Housing for a cutting carriage's worm drive; 3,000 a year. Datum: middle of the axle, x along it, y back, z up.

- Axle: bearings 15 x 32 x 9, inner faces at x ±53, a 32 x 7 seal outside each; 0.3 mm end float. Its 25 mm collar enters from the side.
- Upright worm shaft at x 18, y 30: lower bearing 8 x 22 x 7, underside at z -25. The upper one is in the lid.
- Fork shaft, 8 mm, at x -28, y 38; shoulder at z -15.
- Motor: face y 57, spigot 22 at x 0, z 27; M4 at x ±34, z 18 and 36.
- Lid face z 45: M6 at x ±58, y -42 and 68; M4 at x ±76, y -5 and 45; 4 mm dowels at (-76, 12) and (76, 28).
- Worm wheel inside, 46 across, at x 18.
- Road wheels, 70 across, start at x ±78. Plate at z -49 with the wheels on their rails, at z -35 with the carriage off them.

Axle load 105 N. Grease inside, grit outside.

Gears and upright shaft go in from above, so the case is a tub with its floor at the bottom and one open face. Die-cast A380 suits the volume. Most walls are 3.5 mm, with 1 degree of draft, and side cores form the openings in its sides.

The axle's bearings sit in saddles rising from the floor. Pockets from below thin the metal under them. Each 32 mm bore takes bearing and seal in line and ends at x 52.85, which leaves the 0.3 mm float. Past the bearing the opening is 28 mm, so the 25 mm collar passes.

The flange reaches x ±82, further out than the wheels' inner faces. It can, because its underside is at z 38 and the wheels end at z 35. It is 7 mm thick, and the M6 threads run right through it. The motor's wall is faced to y 57, with upright ribs inside to give its M4 screws thread. The underside lies at z -28, 21 mm above the plate on the rails and 7 mm above it off them.

The model, in FreeCAD:

```python
"""Gear case."""

from math import copysign, radians, tan

import FreeCAD as App
import Part
from FreeCAD import Vector

FRONT = (0, -1, 0)
DOWN = (0, 0, -1)
PITCH = {3: 0.5, 4: 0.7, 5: 0.8, 6: 1, 8: 1.25, 10: 1.5}
DRAFT = 1.5


def tapped(at, along, size, length):
    """A tapped hole, drilled three pitches deeper than its thread."""
    pitch = PITCH[size]
    return at, along, round(size - pitch + 0.01, 1), length + 3 * pitch, size, length


def reamed(at, along, d, depth):
    return at, along, d, depth, 0, 0


def pin_seat(at, along, d, depth):
    """A hole reamed under size, so that an m6 pin of d is a press fit."""
    return reamed(at, along, d - (0.02 if d <= 3 else 0.03), depth)


def pair(corners):
    """An outline that is symmetric about x = 0, from its right half."""
    return [*corners, *[(-x, *rest) for x, *rest in reversed(corners)]]


GAUGE = 170
FAST_WORM, SLOW_WORM = (0.8, 12), (1.25, 16.25)  # module, diameter
FAST_GEAR = (FAST_WORM[0], 30)  # module, teeth
SLOW_GEAR = (SLOW_WORM[0], 35)
SHAFT_X = (FAST_WORM[1] + FAST_GEAR[0] * FAST_GEAR[1]) / 2
SHAFT_Y = (SLOW_WORM[1] + SLOW_GEAR[0] * SLOW_GEAR[1]) / 2
MOTOR_Y = 57
MOTOR_Z = 27
MOTOR_SPIGOT = 22
MOTOR_SCREWS = [(x, z) for x in (-34, 34) for z in (-9, 9)]
AXLE_BEARING = (15, 32, 9)
SHAFT_BEARING = (8, 22, 7)
BEARING_X = 53
LOW_BEARING_Z = -25
END_FLOAT = 0.3
FORK_X = -28
FORK_Y = 38
FORK_FOOT_Z, PIVOT_D = -15, 8
CASE_BOTTOM, CASE_TOP, CASE_WALL, CASE_DRAFT, CASE_EDGE = -28, 45, 3.5, 1, 7
CASE_PLAN = pair([(71.5, -32, 10), (71.5, 58.5, 10)])
CASE_ROOM = pair([(68, -28.5, 6.5), (68, 53, 6.5)])
DRIVE_SCREWS = [(x, y) for x in (-58, 58) for y in (-42, 68)]
LID_SCREWS, LID_DOWELS = [(x, y) for x in (-76, 76) for y in (-5, 45)], [(-76, 12), (76, 28)]
CASE_FLANGE = pair([(47, -32.5, 3), (50, -50, 7), (66, -50, 7), (72, -24, 10), (72, -14, 3), (82, -11, 4), (82, 51, 4), (72, 54, 3), (66, 76, 7), (50, 76, 7), (46, 56.5, 3)])
CASE_FLANGE_T = 7
CASE_BOSS_D, CASE_BOSS_X, CASE_LIP_D, SEAT_BOSS_D, SEAT_RELIEF_D, PIVOT_BOSS_D = 41, 50, 28, 28, 17, 15
MOTOR_PAD = 84
CASE_FRONT = pair([(63, -33.5, 2), (63, -20)])  # the raised panel between the corners
POCKET_X, CASE_POCKETS = 59.5, [(-18.5, -13, 7, 14.5), (-16, 16, 6, 8.5), (13, 18.5, 7, 14.5)]  # under the bearings: from y, to y, half width, depth
SEAT_FLOOR_X = BEARING_X - END_FLOAT / 2
CASE_TOP_HOLES = [*[tapped((x, y, CASE_TOP), DOWN, 6, 9) for x, y in DRIVE_SCREWS], *[tapped((x, y, CASE_TOP), DOWN, 4, 9) for x, y in LID_SCREWS],
                  *[pin_seat((x, y, CASE_TOP), DOWN, 4, 9) for x, y in LID_DOWELS], reamed((FORK_X, FORK_Y, FORK_FOOT_Z), DOWN, PIVOT_D, 8.5)]
CASE_MOTOR_HOLES = [tapped((x, MOTOR_Y, MOTOR_Z + z), FRONT, 4, 12) for x, z in MOTOR_SCREWS]  # open to the grease: their screws take sealant


def outline(corners, height, inset=0):
    """A polygon with rounded corners, given counterclockwise."""
    points = [Vector(x, y, height) for x, y, *_ in corners]
    pieces = []
    for i, point in enumerate(points):
        before = (point - points[i - 1]).normalize()
        after = (points[(i + 1) % len(points)] - point).normalize()
        normal = Vector(-before.y, before.x, 0)
        # tangent of half the turn, negative at an inner corner
        bend = (before.x * after.y - before.y * after.x) / (1 + before.dot(after))
        corner = point + (normal - before * bend) * inset
        if len(corners[i]) > 2:
            r = copysign(corners[i][2], bend) - inset
            start, end = corner - before * (r * bend), corner + after * (r * bend)
            centre = start + normal * r
            middle = centre + (corner - centre).normalize() * abs(r)
            pieces.append((start, middle, end))
        else:
            pieces.append((corner,))
    edges = []
    for i, piece in enumerate(pieces):
        if len(piece) == 3:
            edges.append(Part.Arc(*piece).toShape())
        edges.append(Part.LineSegment(piece[-1], pieces[(i + 1) % len(pieces)][0]).toShape())
    return Part.Wire(edges)


def turn(outside, at, along):
    """Revolves a profile of diameters and heights about a line."""
    section = [(0, outside[0][1]), *outside, (0, outside[-1][1])]
    corners = [Vector(d / 2, 0, z) for d, z in dict.fromkeys(section)]
    face = Part.Face(Part.makePolygon([*corners, corners[0]]))
    solid = face.revolve(Vector(0, 0, 0), Vector(0, 0, 1), 360)
    place = App.Placement(Vector(*at), App.Rotation(Vector(0, 0, 1), Vector(*along)))
    return solid.transformed(place.toMatrix())


def tapered(d, length, draft, at):
    """A cast boss that is d across at its free end, and widens toward its root."""
    return Part.makeCone(d / 2, d / 2 + length * tan(radians(draft)), length, Vector(*at), Vector(*DOWN))


def drill(*holes):
    """Drilled holes with their points; threads are plain, at the major diameter."""
    cuts = []
    for at, along, d, depth, tap, tap_depth in holes:
        if tap:
            mouth = [(tap, -0.5), (tap, tap_depth), (d, tap_depth)]
        else:
            mouth = [(d, -0.5)]
        cuts.append(turn([*mouth, (d, depth), (0, depth + 0.3 * d)], at, along))
    return cuts


def bore(at, along, d, depth, lead_in=0.5):
    """A flat-bottomed bore with a lead-in."""
    mouth = [(d + 2 * lead_in + 2, -1), (d, lead_in)] if lead_in else [(d, -1)]
    return turn([*mouth, (d, depth)], at, along)


def drafted(corners, root, tip, angle):
    """A prism between two heights that narrows from its root toward its tip."""
    inset = abs(tip - root) * tan(radians(angle))
    return Part.makeLoft([outline(corners, root), outline(corners, tip, inset)], True, True)


def round_bottom(shape, height, radius):
    return shape.makeFillet(radius, [e for e in shape.Edges if e.CenterOfMass.z < height + 0.01])


def case_outside():
    body = round_bottom(drafted(CASE_PLAN, CASE_TOP, CASE_BOTTOM, CASE_DRAFT), CASE_BOTTOM, CASE_EDGE)
    body = body.fuse(drafted(CASE_FRONT, CASE_TOP, CASE_BOTTOM + 2, CASE_DRAFT)).removeSplitter()
    body = body.fuse(drafted(CASE_FLANGE, CASE_TOP, CASE_TOP - CASE_FLANGE_T, DRAFT)).removeSplitter()
    for start, end, half, depth in CASE_POCKETS:
        pocket = drafted(pair([(half, start, 2), (half, end, 2)]), CASE_BOTTOM - 1, CASE_BOTTOM + depth, 3)
        for x in (-POCKET_X, POCKET_X):
            body = body.cut(pocket.translated(Vector(x, 0, 0)))
    return body.removeSplitter()


def case_room():
    floor, r = CASE_BOTTOM + CASE_WALL, CASE_BOSS_D / 2
    # saddles for the axle's bearings
    saddle = Part.Face(outline(pair([(r + 1, CASE_BOTTOM), (r - 0.7, r, r - 1)]), -GAUGE / 2))
    bosses = saddle.extrude(Vector(0, 0, GAUGE))
    upright = App.Rotation(Vector(0, 1, 0), Vector(0, 0, 1), Vector(1, 0, 0), "XYZ")
    bosses = bosses.transformed(App.Placement(Vector(0, 0, 0), upright).toMatrix())
    gap = [Vector(x, -CASE_BOSS_D, z) for x, z in pair([(CASE_BOSS_X - 1, CASE_BOTTOM), (CASE_BOSS_X + 1, -CASE_BOTTOM)])]
    bosses = bosses.cut(Part.Face(Part.makePolygon([*gap, gap[0]])).extrude(Vector(0, 2 * CASE_BOSS_D, 0)))

    room = round_bottom(drafted(CASE_ROOM, CASE_TOP + 1, floor, CASE_DRAFT), floor, CASE_EDGE - CASE_WALL)
    room = room.cut(bosses)
    room = room.cut(tapered(SEAT_BOSS_D, 10, 3, (SHAFT_X, SHAFT_Y, LOW_BEARING_Z + SHAFT_BEARING[2])))
    room = room.cut(tapered(PIVOT_BOSS_D, 12, 3, (FORK_X, FORK_Y, FORK_FOOT_Z)))
    for x in {x for x, _ in MOTOR_SCREWS}:  # ribs that take the motor's screws
        room = room.cut(tapered(8, 70, CASE_DRAFT, (x, MOTOR_Y - 4.5, CASE_TOP - 3)))
    return room.removeSplitter()


case = case_outside().cut(case_room())
for side in (-1, 1):
    case = case.cut(bore((side * 70.5, 0, 0), (-side, 0, 0), AXLE_BEARING[1], 70.5 - SEAT_FLOOR_X))
    case = case.cut(bore((side * BEARING_X, 0, 0), (-side, 0, 0), CASE_LIP_D, 5, 0))
case = case.cut(bore((SHAFT_X, SHAFT_Y, LOW_BEARING_Z + SHAFT_BEARING[2]), DOWN, *SHAFT_BEARING[1:]))
case = case.cut(bore((SHAFT_X, SHAFT_Y, LOW_BEARING_Z), DOWN, SEAT_RELIEF_D, 0.5, 0))
case = case.cut(Part.makeBox(MOTOR_PAD, 5, CASE_TOP - CASE_BOTTOM, Vector(-MOTOR_PAD / 2, MOTOR_Y, CASE_BOTTOM)))
case = case.cut(bore((0, MOTOR_Y, MOTOR_Z), FRONT, MOTOR_SPIGOT, 6))
case = case.cut(drill(*CASE_TOP_HOLES, *CASE_MOTOR_HOLES))

result = case.removeSplitter()
Part.show(result)
```
